A raised track for a travelling robot arm stands on a leg frame without diagonal braces. This part is the upright at each corner of the frame's two modules.

- Height from the foot plate's top to the underside of what lies on the post: 720 mm
- Rails and ties, 80 mm square with 4 mm walls, end against two adjoining sides; their centres are 40 and 680 mm above the post's foot, and their outer faces should come flush with it
- The foot plate below is 90 mm square
- The next post along the rails stands up to 945 mm clear
- Load: 10 kN downward, and 400 N sideways when the carriage brakes
- Sway between lower and upper rail, 560 mm clear: under 0.1 mm
- Indoors, with coolant mist; painted with the frame
- 480 a year

With no diagonals, the post's own bending stiffness holds the frame upright, so sway sets the section. I take 80 × 80 × 4 square tube in S235. Held rigidly at both rails, it sways F·L³/12EI = 400 × 560³/(12 × 210,000 × 1.11 million) = 0.025 mm. The rails are the same tube and bend too: over 945 mm to the next post they add about 400 × 560² × 945/(12 × 210,000 × 1.11 million) = 0.042 mm. That makes about 0.07 mm, still under the limit. A 40 × 40 × 4 tube would sway 0.25 mm by its own bending alone and miss the limit.

The downward load hardly matters: 10 kN on about 1,175 mm² is 9 MPa.

The 80 mm width also matches the rails, so outer faces come flush. The post is one straight saw cut at each end, 720 long, with no holes. It runs past both rails in one piece, so the weight goes straight down to the foot plate without crossing the lower rail's thin wall.

The model, in build123d:

```python
"""Corner post."""

from build123d import *

PX = (1, 0, 0)
PY = (0, 1, 0)
UP = (0, 0, 1)
CUT = Mode.SUBTRACT
TUBE, TUBE_WALL, TUBE_R = 80, 4, 8
FRAME_LOW, FRAME_TOP = 120, 840


def across(axis, level):
    """The sketch plane square to an axis; it keeps the other two coordinates in their order."""
    return {"x": Plane.YZ.offset(level), "y": Plane.XZ.offset(-level), "z": Plane.XY.offset(level)}[axis]


def span(length, middle=0):
    return middle - length / 2, middle + length / 2


def oblong(us, vs):
    return [(us[0], vs[0]), (us[1], vs[0]), (us[1], vs[1]), (us[0], vs[1])]


def outline(plane, points, radius=0, smooth=False):
    with BuildSketch(plane) as sketch:
        with BuildLine():
            Spline(*points, periodic=True) if smooth else Polyline(*points, close=True)
        make_face()
        if radius:
            fillet(sketch.vertices(), radius)
    return sketch.sketch


def prism(axis, points, levels, radius=0, mode=Mode.ADD):
    extrude(outline(across(axis, levels[0]), points, radius), levels[1] - levels[0], dir={"x": PX, "y": PY, "z": UP}[axis], mode=mode)


def box_tube(axis, width, height, wall, radius, levels):
    prism(axis, oblong(span(width), span(height)), levels, radius)
    prism(axis, oblong(span(width - 2 * wall), span(height - 2 * wall)), levels, radius - wall, CUT)


with BuildPart() as post:
    box_tube("z", TUBE, TUBE, TUBE_WALL, TUBE_R, (0, FRAME_TOP - FRAME_LOW))

result = post.part
```
